An oil-free compressor needs a replaceable running surface for its piston, whose flared PTFE cup is 40.6 mm across when free and slides in a 40 mm bore at a mean of up to 0.7 m/s, tilting up to 5.8° as it goes. The sleeve drops into a 47 mm housing bore 19.5 mm deep, rests on a ledge whose opening is 42 mm, and is clamped from above by a flat plate with an O-ring groove from 41.4 to 45.6 mm in diameter; the cup is pushed in from the top after the sleeve, heel first, and its lip never comes nearer than 1.6 mm to the top. Pressure reaches 0.41 MPa, the air is hot, there is no lubricant, and 20,000 sleeves are needed a year.

Pressure hardly matters here: 0.41 × 20 / 3.44 mm gives 2.4 MPa of hoop stress. Wear and heat decide. Aluminium 6061-T6 carries the heat away into the housing, and 30 µm of hard anodising gives the PTFE a hard surface to run on. The bore is polished to Ra 0.2, because a rough oxide would file the cup away.

The outside is 46.88 mm, so the sleeve slips in by hand with 0.12 mm of play and is not squeezed out of round. Its top face runs from 40.8 to 46.9 mm, which covers the whole O-ring groove.

At the top the bore opens by 0.4 mm on the radius over 1.2 mm, to gather the cup's lip during assembly. That taper ends below the O-ring face and above the lip's highest point. A 0.3 mm chamfer at the foot eases entry. Bore, outside and seal face are turned from tube in one chucking, so they are true to each other.

The part in FreeCAD (millimetres):

```python
"""Cylinder sleeve."""

import FreeCAD as App
import Part
from FreeCAD import Vector

DECK_Z = 68
BORE = 40
SLEEVE_D = 47
SLEEVE_Z = 48.5
LEAD_IN = 0.4
SLEEVE_L, SLEEVE_OUT = DECK_Z - SLEEVE_Z, SLEEVE_D - 0.12


def turned(*corners):
    """A solid about Z from (radius, z) corners."""
    points = [Vector(r, 0, z) for r, z in corners]
    profile = Part.Face(Part.makePolygon(points + points[:1]))
    return profile.revolve(Vector(0, 0, 0), Vector(0, 0, 1), 360)


def sleeve_bore():
    """(radius, z) from the top, where the cup goes in heel first."""
    return [(BORE / 2 + LEAD_IN, SLEEVE_L), (BORE / 2, SLEEVE_L - 3 * LEAD_IN), (BORE / 2, 0)]


outer = SLEEVE_OUT / 2

result = turned(*sleeve_bore(), (outer - 0.3, 0), (outer, 0.3), (outer, SLEEVE_L))
Part.show(result)
```
